In a welding gun's air cylinder, a plate lies between the nose that guides the rod and the cylinder's head. It also carries two air blocks, one on each side. Datum: rod axis, x to the right, y backward.

- Rod: 35 mm, sliding through.
- Nose on one face: x ±50.4, y ±31. Head on the other: 140 mm square.
- Four M8 screws run from nose to head at x ±36, y ±20. They carry the cylinder's 8 kN.
- Nose and head must line up on two 6 mm dowels at x ±38, y 0.
- The head has an open recess, 45 mm wide, with a rod seal that this plate must keep in.
- Air blocks: 28.6 mm square, upright, inner faces at x ±113, centred at y −26. Each has two M5 screws, 15 mm apart, that come in from outside.
- 300 a year.

Nose and head clamp this plate flat between them, so the 8 kN passes in the screws and hardly bends it. Its thickness comes from its ends instead. There M5 threads go into the edge, and 12.7 mm leaves nearly 4 mm of metal on each side of them.

I mill it from aluminium plate. Each end face is flat for 27 mm, nearly the width of an air block, and gives it a square seat. From there the back edge slopes in to 10 mm outside the nose, because nothing needs support behind the blocks.

The rod passes through a 35.4 mm bore, which it doesn't touch. The bore's rim covers the seal's recess and keeps the seal in. Both dowels are pressed into this plate, in holes reamed to 5.98 mm, and stand out on both sides to locate nose and head together.

CAD program (CadQuery, mm):

```python
"""Cross plate."""

from math import radians, tan
import cadquery as cq

T1_2 = 12.7
TIGHT = 0.02
NOSE_HALF = 50.4
NOSE_Y = 31
NOSE_BOLT = (36, 20)
NOSE_DOWEL_X = (-38, 38)  # both pressed in here; nose and head each take the left one in a hole, the right one in a slot
ROD_D = 35
CROSS_HALF = 113
BLOCK_Y = -26
M5_CORE, M5_DEPTH, M5_CORE_DEPTH = 4.2, 14, 16
M8_CLEARANCE = 9
POINT, LEAD_IN = tan(radians(31)), 0.5
BLOCK_SCREW_Y = (-7.5, 7.5)

half = [(CROSS_HALF, -38.5), (CROSS_HALF, -10), (NOSE_HALF + 10, NOSE_Y)]
plate = (
    cq.Workplane("XY")
    .polyline(half + [(-x, y) for x, y in half[::-1]])
    .close()
    .extrude(-T1_2)
)
plate = plate.edges("|Z").filter(lambda e: -20 < e.Center().y < 0).fillet(3)
plate = plate.edges("|Z and >Y").fillet(10)

# rod and dowels, with a lead-in on top
plate = (
    plate.faces(">Z").workplane(origin=(0, 0, 0))
    .hole(ROD_D + 0.4)
    .faces(">Z").workplane(origin=(0, 0, 0))
    .pushPoints([(x, 0) for x in NOSE_DOWEL_X])
    .hole(6 - TIGHT)
)
plate = plate.faces(">Z").edges().filter(lambda e: e.IsClosed()).chamfer(LEAD_IN)

# screws
plate = (
    plate.faces(">Z").workplane(origin=(0, 0, 0))
    .rarray(2 * NOSE_BOLT[0], 2 * NOSE_BOLT[1], 2, 2)
    .hole(M8_CLEARANCE)
)

# M5 tapped holes in both ends
for y in BLOCK_SCREW_Y:
    tapped = (
        cq.Workplane("XY", origin=(CROSS_HALF, BLOCK_Y + y, -T1_2 / 2))
        .polyline([
            (0, 0),
            (0, 5 / 2),
            (-M5_DEPTH, 5 / 2),
            (-M5_DEPTH, M5_CORE / 2),
            (-M5_CORE_DEPTH, M5_CORE / 2),
            (-M5_CORE_DEPTH - POINT * M5_CORE / 2, 0),
        ])
        .close()
        .revolve(360, (0, 0, 0), (1, 0, 0))
    )
    plate = plate.cut(tapped).cut(tapped.mirror("YZ"))

result = plate
```
